A coloured ring runs round a robot's cabinet just under the lid. It hides the joint between lid and side skins and keeps wiping fluid out of it.

Heights are above the floor; y runs along the robot from its middle.

- Side skins: outline 560 x 760, corners of radius 100. Their top edges are at 1,212 on the long sides and fall to 1,171 at the ends. On the side without doors they step down to 1,199 at y = ±286, and stay level to about ±314.
- Lid: bonded on top of the ring, its edge 9 inside the outline. Its underside is at 1,230.2 up to y = ±272, then falls at 24 degrees.
- The ring comes off upward with the lid and must not scrape the skins.
- It should cover the skins' edges by about 10.
- It is bumped by bed rails.
- Yearly need: 300.

A closed ring, 772 mm long, has no joints for fluid to enter, and vacuum forming makes it in one piece. It is formed as a shallow cap in ABS; the router then takes out the middle, and a ball mill cuts the lower edge. The wall is 2.7 mm, painted red.

Its lower edge is at 1,201 mm on the sides and falls to 1,160 at the ends, about 10 mm below the skins' tops. Fluid runs down outside the joint. The two steps in the skins decide where the edge begins to fall. From y = ±272, where the lid's slope begins, it would be at 1,196 at the steps and cover them by only 3 mm. So it falls from y = ±245: it is then at 1,189 at the steps, and covers 10 mm.

The wall has 3 degrees of draft, which serves the forming tool and also lets the ring lift off the skins. It stands 6 mm proud at the ends. The gap to the skins is nearly 3 mm there, but narrows to 0.6 mm at the top of the long sides, so this is where the fit must be checked.

The top turns inward to 19 mm inside the outline. That leaves the lid a bond 10 mm wide beside the rounded rim.

The part in FreeCAD (millimetres):

```python
"""Red band."""

import math
import FreeCAD as App
import Part
from FreeCAD import Vector

BOND = 0.1
WIDTH, LENGTH, CORNER = 560, 760, 100
HALF_W, HALF_L = WIDTH / 2, LENGTH / 2
LID_TOP = 1235
LID_WALL = 4.8
LID_CREASE_Y = 272
LID_SLOPE = 24
LID_CREASE = 16
BAND_Z, BAND_SIDE_Z, BAND_WALL, BAND_PROUD, BAND_DRAFT, BAND_EDGE, BAND_LAP = 1160, 1201, 2.7, 6, 3, 7, 19
BAND_CREASE_Y = 245  # the lower edge falls from here, before the lid does, to cover the steps in the skins


def tan(degrees):
    return math.tan(math.radians(degrees))


def plan(inset, z):
    x, y = HALF_W - CORNER, HALF_L - CORNER
    corners = [(x, y, 0), (-x, y, 90), (-x, -y, 180), (x, -y, 270)]
    arcs = [Part.makeCircle(CORNER - inset, Vector(cx, cy, z), Vector(0, 0, 1), a, a + 90) for cx, cy, a in corners]
    sides = [Part.makeLine(a.Vertexes[-1].Point, b.Vertexes[0].Point) for a, b in zip(arcs, arcs[1:] + arcs[:1])]
    return Part.Wire([e for pair in zip(arcs, sides) for e in pair])


def roof(points, crease, sink=0):
    """All that lies under a roof, given by (y, z) from its ridge outward, which runs on past the body; sink lowers it along its normal."""
    (y0, z0), (y1, z1) = points
    slope = math.atan2(z0 - z1, y1 - y0)
    reach = HALF_L + 40
    y, z = y0 - sink * math.tan(slope / 2), z0 - sink
    eave = z - (reach - y) * math.tan(slope)
    low = eave - 100
    line = [(reach, low), (reach, eave), (y, z), (-y, z), (-reach, eave), (-reach, low), (reach, low)]
    x = HALF_W + 40
    section = Part.Face(Part.makePolygon([Vector(-x, py, pz) for py, pz in line]))
    under = section.extrude(Vector(2 * x, 0, 0))
    creases = [e for e in under.Edges if abs(e.CenterOfMass.x) < 1 and e.CenterOfMass.z > eave + 1]
    return under.makeFillet(crease - sink, creases)


def capped(inset, z, draft, top, edge):
    """A drafted body of the robot's plan that rises from z to the roof top, with its rim rounded."""
    height = LID_TOP + 5 - z
    body = Part.makeLoft([plan(inset, z), plan(inset + height * tan(draft), z + height)], True, True)
    body = body.common(top)
    # the rim is all that stays clear of the base, but for the creases that cross the roof
    rim = [e for e in body.Edges
           if e.BoundBox.ZMin > z + 1 and (abs(e.CenterOfMass.x) > 1 or abs(e.CenterOfMass.y) > LID_CREASE_Y + 30)]
    return body.makeFillet(edge, rim)


LID_ROOF = [(LID_CREASE_Y, LID_TOP), (HALF_L, LID_TOP - (HALF_L - LID_CREASE_Y) * tan(LID_SLOPE))]
BAND_FOOT = [(BAND_CREASE_Y, BAND_SIDE_Z), (HALF_L + BAND_PROUD, BAND_Z)]


def band_body(sink=0, past=2):
    top = roof(LID_ROOF, LID_CREASE + 1, LID_WALL + BOND + sink)
    return capped(sink - BAND_PROUD - past * tan(BAND_DRAFT), BAND_Z - past, BAND_DRAFT, top, BAND_EDGE - sink)


band = band_body()
band = band.cut(band_body(BAND_WALL, 8))
band = band.cut(roof(BAND_FOOT, LID_CREASE))
band = band.cut(Part.Face(plan(BAND_LAP, BAND_Z)).extrude(Vector(0, 0, LID_TOP)))

result = band.removeSplitter()
Part.show(result)
```
